Two gripper jaws slide along y in an open slot, and this part holds them down. Datum: centre of the seat on the body, which is 25.4 mm wide in x and 28.6 mm long. The slot is 14.3 mm wide. M2 countersunk screws enter the body at x ±10.05, y ±11.25.

One jaw fills the slot from x -7.13 to -0.02. Its neck rises through your part, from y -14.29 to -8.39 when open, and moves 2.05 mm inward. The other jaw is the same, turned half round. Each neck carries a tab across the whole slot, with its underside 2.4 mm above the seat. At your level the necks are relieved from behind to at most 4.2 mm along y, so that you can be slid 4.1 mm aside during assembly.

Each jaw lifts with up to 235 N at x ∓3.58, greased and sliding. We build 1,500 grippers a year, with one in each.

The tabs leave 2.4 mm, so the plate is 2.0 mm thick and clears them by 0.4 mm. It is one piece across both walls, held down on both sides of the lifting jaws.

Each notch is 8.4 mm long, because the relieved neck and the slide at assembly need 4.2 + 4.1 = 8.3 mm. Everything beyond the notch holds the jaw down. The weakest section is at the middle, where 11.8 mm is left between the notches: 235 x (10.05 - 3.58) / (11.8 x 2² / 6) = 193 MPa. Hardened O1 carries that easily and resists wear from the jaws.

The outline is laser-cut from sheet, which needs no tool at this volume. Both faces are ground flat after hardening, since the underside sets the jaws' vertical play. Countersinks take the screw heads below the surface, and their cones centre the plate.

The model, in build123d:

```python
"""Top plate."""

from build123d import *

INCH = 25.4
M2 = (2, 0.4, 1.6)
BODY_W = INCH
BODY_L = 1.125 * INCH
CORNER = 1.1
SLOT_W = 14.3
PLATE_T = 2.0
PLATE_EDGE = 0.2
NOTCH_PLAY = (0.3, 0.2)  # beside the neck's outer and inner face
NOTCH_L = 8.4
NOTCH_R = 0.6
NOTCH_LEAD = 0.3
SCREW_X, SCREW_Y = 10.05, 11.25  # four countersunk screws
SCREW_HOLE = 2.3
SCREW_SUNK = 0.05
SCREWS = [(sx * SCREW_X, sy * SCREW_Y) for sx, sy in ((-1, -1), (1, -1), (1, 1), (-1, 1))]
HEAD_RATIO = 2.24  # head to thread of an ISO 10642 screw


def body_outline():
    """Corners of the body and the top plate, anticlockwise."""
    x, y = BODY_W / 2, BODY_L / 2
    half = [(x - CORNER, -y), (x, CORNER - y), (x, y - CORNER), (x - CORNER, y)]
    return half + [(-u, -v) for u, v in half]


def plate_outline():
    """Corners of the top plate, anticlockwise, each with its radius."""
    left, right, end = -SLOT_W / 2 - NOTCH_PLAY[0], NOTCH_PLAY[1], -BODY_L / 2
    half = [(left - NOTCH_LEAD, end, 0), (left, end + NOTCH_LEAD, 0), (left, end + NOTCH_L, NOTCH_R),
            (right, end + NOTCH_L, NOTCH_R), (right, end + NOTCH_LEAD, 0), (right + NOTCH_LEAD, end, 0)]
    half += [(x, y, 0) for x, y in body_outline()[:4]]
    return half + [(-x, -y, r) for x, y, r in half]


with BuildPart() as plate:
    with BuildSketch() as outline:
        Polygon(*[(x, y) for x, y, _ in plate_outline()], align=None)
        fillet(outline.vertices().filter_by(lambda v: abs(v.Y) < BODY_L / 4), NOTCH_R)
    extrude(amount=PLATE_T)
    chamfer(plate.edges().group_by(Axis.Z)[0] + plate.edges().group_by(Axis.Z)[-1], PLATE_EDGE)
    with Locations(*[(x, y, PLATE_T) for x, y in SCREWS]):
        CounterSinkHole(SCREW_HOLE / 2, HEAD_RATIO * M2[0] / 2 + SCREW_SUNK, counter_sink_angle=90)

result = plate.part
```
